Job: to close the carrier of a joint reducer and hold the lower ends of its two cranks. Depths are from the joint face on the carrier's posts; the cranks' line is 0°.

- Posts: M10 threads, 18 mm deep, at radius 34 mm, 90° and 270°, and at 41 mm, 30° either side. 6 mm taper pins, 24 mm long, at radius 45 mm, ±77.5°, driven from the plate's side.
- Main bearing inner ring, 116 mm bore: its back at 14.5 mm, with a 1.8 mm spacer behind it.
- Crank bearing cups, 35 mm, at radius 36 mm, 2.5 to 12.5 mm deep. Each is backed by a 1 mm shim and a DIN 472 ring, and fitted after the plate.
- Motor shaft: 22 mm clear.
- Joint load: 25 kN sideways, 38 kN in emergencies.
- Room: 148 mm across, 22 mm deep, screw heads included.
- The bearing ring must be removable.
- 30,000 needed yearly; runs in grease.

Room is short in depth: 22 mm for bearing seats, retaining rings and screw heads. The plate is 21 mm thick at its rim, with a recess 108 mm wide and 3 mm deep. M10 × 25 screws sit in counterbores that leave 10 mm under the head, so 15 mm of thread engages. The heads end 1 mm inside the rim. The screws must be class 12.9, tightened to 74 N m with thread locker: the six then clamp with about 260 kN. At a friction of 0.15, for clean, dry faces, that holds 39 kN sideways against the 38 kN of emergencies, with the pins in reserve. So the joint faces must be degreased before the plate goes on: at 0.1, with grease between them, friction holds only 26 kN.

I use 42CrMo4, drop forged, turned, bored and tempered. The plate is pinned to its carrier before the main seat and cup seats are ground, so that they line up with the carrier's. The two then stay a pair. As both pins stand on one side of the posts' middle, the plate can't be refitted half a turn round.

The 35 mm cup seats are open from below, because the cups go in last. The main seat is 116.04 mm for a press fit. Its shoulder lies 16.3 mm deep, which leaves room for the spacer. Two notches through the 131 mm rim let a puller reach behind the ring.

The part in build123d (millimetres):

```python
"""Closing plate, the way up that it is fitted.

Z = 0 is the middle of the carrier's posts, 9.5 mm above the joint face; depths run toward -Z.
"""

from math import cos, radians, sin, tan
from build123d import *

LEAD = 0.5  # lead-in of bores, seats and shaft ends
BREAK = 0.3
DRILL_POINT = 140
CENTRE_D = 28
BAND_W = 18
BAND_Z = BAND_W / 2
CRANK_R = 36
MAIN_ID = 116
MAIN_W = 15
TAPER_OD = 35
TAPER_W = 11.75
MAIN_PRESS = 0.04
MAIN_Z = BAND_Z + MAIN_W
MAIN_SEAT_D = MAIN_ID + MAIN_PRESS
CUP_SEAT_D = TAPER_OD  # K5, size for size: the load stands still on a cup, and the cup must follow its shim
WASHER = (15.2, 32, 1.25)
SHIM = (27, 34.8, 1)  # graded; one behind each cup centres the crank and preloads its bearings
SPACER = (116.3, 130, 1.8)  # graded to preload the main bearings
CONE_Z = BAND_Z + WASHER[2]
CUP_Z = CONE_Z + TAPER_W
BORE_RING_Z = CUP_Z + SHIM[2]
BORE_RING_T, BORE_GROOVE_D, BORE_GROOVE_W = 1.5, 37, 1.6
BORE_GROOVE_Z = BORE_RING_Z + BORE_RING_T - BORE_GROOVE_W  # the preload seats the ring on the groove's far wall
MID = 31.5  # height of Z = 0 above the lower end of the room
POST_Z = 9.5  # the posts reach this far to each side of the middle
RELIEF_W, RELIEF_DEPTH = 1.2, 0.4  # run-out of the grinding wheel, narrower than the spacer
NOTCH_D = 16
NOTCH_R = 59.5
REAM_STOCK, REAM_RUN = 0.2, 2  # a reamed blind hole is drilled this much smaller and deeper
PLATE_Z, PLATE_D = 1 - MID, 131
PLATE_SHOULDER = -MAIN_Z - SPACER[2]
RECESS_D, RECESS_DEPTH = 108, 3
SCREW_HOLE, SCREW_CBORE, SCREW_Z = 11, 17.5, -19.5
SCREW_MIDDLE_R, SCREW_SIDE_R, SCREW_SPREAD = 34, 41, 30
DOWEL_D, DOWEL_L, DOWEL_TAPER = 6, 24, 1 / 50  # ISO 8736 taper pin
DOWEL_R, DOWEL_ANGLE = 45, 77.5  # both nearer one crank, so that the plate fits only the way round that it was ground
DOWEL_DRIVE = 0.3  # driven this far past hand tight; drawn back as far, it is free
DOWEL_TIP_Z = DOWEL_L / 2 - POST_Z
DOWEL_END_Z = DOWEL_TIP_Z + 1  # the taper runs on past the pin


def polar(r, angle):
    return (r * cos(radians(angle)), r * sin(radians(angle)))


def over_posts(middle_r, side_r, spread):
    """Two opposed groups of three places."""
    return [polar(side_r if k else middle_r, post + k * spread) for post in POST_ANGLES for k in (-1, 0, 1)]


POST_ANGLES = (90, 270)
CRANK_AT = [(CRANK_R, 0), (-CRANK_R, 0)]
SCREW_AT = over_posts(SCREW_MIDDLE_R, SCREW_SIDE_R, SCREW_SPREAD)
DOWEL_AT = [polar(DOWEL_R, side * DOWEL_ANGLE) for side in (1, -1)]
NOTCH_AT = [polar(NOTCH_R + NOTCH_D / 2, post) for post in POST_ANGLES]


def point_length(d):
    return d / 2 / tan(radians(DRILL_POINT / 2))


def half_section(*corners):
    """A closed outline of (radius, height) corners, to be revolved about Z."""
    with BuildSketch(Plane.XZ) as section:
        with BuildLine():
            Polyline(*corners, close=True)
        make_face()
    return section.sketch


def dowel_hole_r(z):
    """Radius of the one taper that runs through plate and post."""
    return (DOWEL_D + (DOWEL_TIP_Z - DOWEL_DRIVE - z) * DOWEL_TAPER) / 2


def dowel_hole(mouth_z):
    """The room of a taper pin, from its chamfered mouth up to the drill's end in the post."""
    mouth, drill, drill_z = dowel_hole_r(mouth_z + BREAK), (DOWEL_D - REAM_STOCK) / 2, DOWEL_END_Z + REAM_RUN
    with BuildPart() as hole:
        revolve(half_section((0, mouth_z), (mouth + BREAK, mouth_z), (mouth, mouth_z + BREAK), (dowel_hole_r(DOWEL_END_Z), DOWEL_END_Z),
                             (drill, DOWEL_END_Z), (drill, drill_z), (0, drill_z + point_length(2 * drill))), Axis.Z)
    return hole.part


def crank_bore(length):
    """The room of a cup's seat from Z = 0 up, with its lead-ins and the bore ring's groove."""
    r, groove_r, ring_at = CUP_SEAT_D / 2, BORE_GROOVE_D / 2, BORE_GROOVE_Z - POST_Z
    with BuildPart() as bore:
        revolve(half_section((0, 0), (r + LEAD, 0), (r, LEAD), (r, ring_at), (groove_r, ring_at), (groove_r, ring_at + BORE_GROOVE_W),
                             (r, ring_at + BORE_GROOVE_W), (r, length - LEAD), (r + LEAD, length), (0, length)), Axis.Z)
    return bore.part


rim, seat, recess, centre = (d / 2 for d in (PLATE_D, MAIN_SEAT_D, RECESS_D, CENTRE_D))
floor = PLATE_Z + RECESS_DEPTH
outside = [(seat - LEAD, -POST_Z), (seat, -POST_Z - LEAD), (seat, PLATE_SHOULDER + RELIEF_W),
           (seat - RELIEF_DEPTH, PLATE_SHOULDER + RELIEF_W), (seat - RELIEF_DEPTH, PLATE_SHOULDER),
           (rim - LEAD, PLATE_SHOULDER), (rim, PLATE_SHOULDER - LEAD), (rim, PLATE_Z + LEAD), (rim - LEAD, PLATE_Z)]
inside = [(recess + RECESS_DEPTH, PLATE_Z), (recess, floor), (centre + LEAD, floor), (centre, floor + LEAD), (centre, -POST_Z)]
cup_seat, plate_dowel = crank_bore(-POST_Z - floor), dowel_hole(floor)
with BuildPart() as plate:
    revolve(half_section(*outside, *inside), Axis.Z)
    with Locations(*CRANK_AT), Locations(Pos(Z=-POST_Z) * Rot(X=180)):
        add(cup_seat, mode=Mode.SUBTRACT)
    with Locations(*SCREW_AT), Locations(Pos(Z=floor) * Rot(X=180)):
        CounterBoreHole(SCREW_HOLE / 2, SCREW_CBORE / 2, SCREW_Z - floor)
    with Locations(*DOWEL_AT):
        add(plate_dowel, mode=Mode.SUBTRACT)
    with Locations(*NOTCH_AT):
        Hole(NOTCH_D / 2)

result = plate.part
```
